We need small supports to centre a hot combustion tube in its heat shield. Three stand round the tube near each end, 312 mm apart, and one design must serve all six places, so 120,000 a year.

The tube is stainless, 80 mm in outside radius. The shield's inside radius is 90.9 mm on the same axis. At the burner end the shield has a 5 mm hole over each support, for a 4.2 mm tapping screw from outside. At the other end the supports must slide along the shield, as the tube grows about 2.3 mm between the two sets.

The tube and its burner weigh about 2 kg; allow double for bumps. The wall reaches about 450 °C, and fan air flows lengthwise through the gap, so block little of it.

A support that is screwed at one end and slides at the other needs a flat pad with a pilot hole and no hook. I fold it as a Z from one strip: a curved foot on the tube, one upright leg and a pad under the shield.

It is 304 stainless like the tube, so it welds to it and stands the heat. At 1.2 mm thick, the pad holds a tapping screw in a 3.2 mm pilot.

The foot follows the tube's 80 mm radius over about 12 mm, for spot welds. The pad's outer face stands 90.7 mm from the axis. It is flat and the shield is round, so its edges touch at 90.9.

The strip is 16 mm wide along the tube, and the air meets only the sheet's edge. A progressive die makes it complete, and tumbling takes off the burrs that would scrape the shield.

The model, in OpenSCAD:

```openscad
// Chamber stay.

$fn = 96;

PILOT = 3.2;
CHAMBER_R = 80;
SHIELD_R = 91.5;
SHIELD_T = 0.6;
STAY_W = 16;
STAY_PAD = 12;
STAY_T = 1.2;
eps = 0.01;

function polar(r, angle) = [r * cos(angle), r * sin(angle)];

function arc(centre, r, from, to, steps = $fn / 4) =
    [for (i = [0 : steps]) centre + polar(r, from + (to - from) * i / steps)];

function reverse(points) = [for (i = [len(points) - 1 : -1 : 0]) points[i]];

// Sheet on the mid radius r from angle start to end.
module rolled_section(r, t, z, start, end, reach, lip, width) {
    function corner(d) = [(r + d - (z + d) * sin(start)) / cos(start), z + d];

    function tip(d) = polar(r + d, end) + 1.5 * t * [-sin(end), cos(end)];

    // Bends: inside radius t, outside radius 2 * t
    bend = 1.5 * t;

    // One face of the sheet, d from its middle, from the lip to the tip
    function side(d) = concat(
        [[reach + d, -lip]],
        arc([reach - bend, z - bend], bend + d, 0, 90),
        arc(corner(bend), bend - d, 270, 180 + start),
        arc([0, 0], r + d, start, end),
        [tip(d)]
    );

    d = t / 2;
    rotate([90, 0, 90])
        linear_extrude(width, center = true)
            polygon(concat(side(-d), reverse(side(d))));
}

reach = sqrt(pow(SHIELD_R - SHIELD_T, 2) - pow(STAY_PAD / 2, 2));

module stay() {
    rolled_section(
        CHAMBER_R + STAY_T / 2, STAY_T, STAY_PAD / 2 + STAY_T, 8.5, 17,
        reach - STAY_T / 2, STAY_PAD / 2, STAY_W
    );
}

module pilot() {
    translate([0, reach + eps, 0])
        rotate([90, 0, 0])
            cylinder(d = PILOT, h = 2 + eps);
}

difference() {
    stay();
    pilot();
}
```
